- Carries three cable plugs and four cable clips under a cam housing; 60 a year.
- Datum: a vertical wall face, midway between its two M5 threads at y ±35; x points under the housing, z up.
- The housing's underside lies 25 mm below the datum.
- On the open side only 10 mm is free in front of the wall, screw heads included.
- Plugs: M16 threads, nuts 20 across flats, at x 23, y −13, −48 and −83. They open downward, their shoulders at z −201.
- Clips lie on the side facing under the housing. Their M5 screws sit at (y, z) 70.8/−139.6, 71.4/−103.8, −5.1/−100.4 and −79.6/−95.1.
- Loads: plugging by hand and the pull of the cables.
- Oil drips are possible.
- The plug at y −13 carries the motor's 440 V. The bracket is earthed over bare faces to the wall.
- The wall's seat ends 15 mm above the datum, and holds an M5 earth screw with a Ø10 washer at y ±66, z 0.

Plugs and clips lie in two planes at right angles, so one bend makes the part: a web down from the wall and a shelf that reaches 40 mm under the housing. I use 4 mm S235, laser cut, bent once and painted, save where it meets the wall and for Ø24 round each plug hole: bare metal there earths the bracket and the plugs' shells. With 5 mm screw heads it takes 9 of the 10 mm in front of the wall.

The web is 104 mm wide at its screws. Lower down it spreads on both sides: one way to the shelf, which is offset to follow the plugs, and the other into a wing for the two clips near y 71. Without that wing those clips would have nothing to sit on.

The shelf has three Ø16.5 holes for the plugs. The clip holes are tapped M5 straight into the sheet, five turns of thread, so no nuts have to be held behind the web. Outer corners are rounded by 4 mm to spare hands and cables.

The part in build123d (millimetres):

```python
"""Plug bracket."""

import math
from build123d import *

PAD_Y = 208.5
BRACKET_Z = -110
BRACKET_SCREW_PITCH = 70
PLATE_T = 12
GEAR_BOSS_W = 115
MOTOR_Z = -133
GLAND_Y = 102
GLAND_LEVELS = (-175, -140)
BRACKET_W, BRACKET_T, BRACKET_CORNER = 104, 4, 4
BRACKET_TOP, BRACKET_DROP, BRACKET_OUT = 12, 205, 44  # from its screws; the screened cables arch between cam box and plugs
BRACKET_NECK, BRACKET_SHOULDER = 45, 85  # the web widens between these depths under its screws
WING_Y, WING_FOOT = 94, 155  # its edge toward the motor, and the depth at which that ends
SHELF_Y, SHELF_RISE = -48, 20  # the middle of the shelf, and the plain web over it
PLUG_OUT = 27
PLUG_PITCH = 35
PLUG_HOLE = 16.5
LEAD_SLOPE = 35  # both motor cables climb so steeply from gland to clip
CLIP_BORES = (8, 6, 6, 5, 5)  # one P-clip on the power cable, two on the protector's, two on the switch's; the last sits on the housing, not on this part
CLIP_SIZES = {8: (12.5, 4.7, 281), 6: (11.5, 4, 275), 5: (11.5, 3.6, 272)}  # by bore: from its axis to the screw, and the rubber's straight and arc
MOTOR_CLIP_Y = 78  # on the bracket, where the motor cables reach it
WEB_CLIPS = [(-10, -90, -25), (-90, -100, 245)]  # y, z and slope of the bracket's other two clips, on the protector's cable and the switch's
THREADS = {  # pitch, tapping drill, clearance hole, counterbore
    4: (0.7, 3.3, 4.5, 8),
    5: (0.8, 4.2, 5.5, 10),
    6: (1, 5, 6.6, 11),
    8: (1.25, 6.8, 9, 14),
    10: (1.5, 8.5, 11, 17.5),
    12: (1.75, 10.2, 13.5, 20),
}
GEAR_Y = PAD_Y + PLATE_T + GEAR_BOSS_W / 2
BRACKET_SCREWS = [s * BRACKET_SCREW_PITCH / 2 for s in (-1, 1)]
PLUGS = [SHELF_Y + k * PLUG_PITCH for k in (1, 0, -1)]  # power, thermal protector, cycle switch
DOWN = (Align.CENTER, Align.CENTER, Align.MAX)


def polar(radius, angle):
    return radius * math.cos(math.radians(angle)), radius * math.sin(math.radians(angle))


def facing(origin, way, across=(1, 0, 0)):
    """A place whose z points along way."""
    return Location(Plane(origin, x_dir=across, z_dir=way))


def folded(plane, points, thickness, radius):
    """The section of a folded sheet about its middle line; radius is the inside one."""
    with BuildSketch(plane) as sheet:
        with BuildLine():
            FilletPolyline(*points, radius=radius + thickness / 2)
        trace(line_width=thickness)
    return sheet.sketch


def drilled(d, depth):
    Cylinder(d / 2, depth, align=DOWN, mode=Mode.SUBTRACT)


def bracket_line():
    """An angle whose shelf reaches under the cam box; the screws' heads bear on x = 0, at z = 0, and the wall, the brief's datum, lies on x = 4."""
    back, shelf = BRACKET_T / 2, BRACKET_T / 2 - BRACKET_DROP
    return [(back, BRACKET_TOP), (back, shelf), (BRACKET_OUT, shelf)]


def bracket_outline():
    """The corners of the bracket's web, as y and z: from the shelf round the wing for the motor cables, over the screws, and down the far side."""
    half = BRACKET_W / 2
    return [(SHELF_Y + half, SHELF_RISE - BRACKET_DROP), (WING_Y, -WING_FOOT), (WING_Y, -BRACKET_SHOULDER), (half, -BRACKET_NECK), (half, BRACKET_TOP),
            (-half, BRACKET_TOP), (-half, -BRACKET_NECK), (SHELF_Y - half, -BRACKET_SHOULDER)]


def clip_seat(y, z, slope):
    """A place on the bracket's web for a clip whose cable climbs toward -y at that slope; its screw lies under the cable, and half a turn more puts it over."""
    run, rise = polar(1, slope)
    return facing((BRACKET_T, y, z), (1, 0, 0), (0, -rise, -run))


LEAD_RISE = (GEAR_Y - GLAND_Y - MOTOR_CLIP_Y) * math.tan(math.radians(LEAD_SLOPE))
CLIP_SEATS = [*[clip_seat(MOTOR_CLIP_Y, MOTOR_Z + z + LEAD_RISE - BRACKET_Z, LEAD_SLOPE) for z in GLAND_LEVELS], *[clip_seat(*clip) for clip in WEB_CLIPS]]
CLIP_SCREWS = [seat * Pos(CLIP_SIZES[d][0], 0) for seat, d in zip(CLIP_SEATS, CLIP_BORES)]

with BuildPart() as bracket:
    extrude(folded(Plane.XZ, bracket_line(), BRACKET_T, BRACKET_T), BRACKET_DROP, both=True)
    with BuildSketch(Plane.YZ) as web:
        Polygon(*bracket_outline(), *[(SHELF_Y + s * BRACKET_W / 2, -BRACKET_DROP - SHELF_RISE) for s in (-1, 1)], align=None)
        fillet(web.vertices(), BRACKET_CORNER)
    extrude(amount=BRACKET_OUT, mode=Mode.INTERSECT)
    fillet(bracket.edges().filter_by(Axis.Z).group_by(Axis.X)[-1], BRACKET_CORNER)
    with Locations(*[facing((BRACKET_T, y, 0), (1, 0, 0), (0, 1, 0)) for y in BRACKET_SCREWS]):
        drilled(THREADS[5][2], BRACKET_T)
    with Locations(*[(PLUG_OUT, y, BRACKET_T - BRACKET_DROP) for y in PLUGS]):
        drilled(PLUG_HOLE, BRACKET_T)
    with Locations(*CLIP_SCREWS):
        drilled(5, BRACKET_T)  # M5, through

result = bracket.part
```
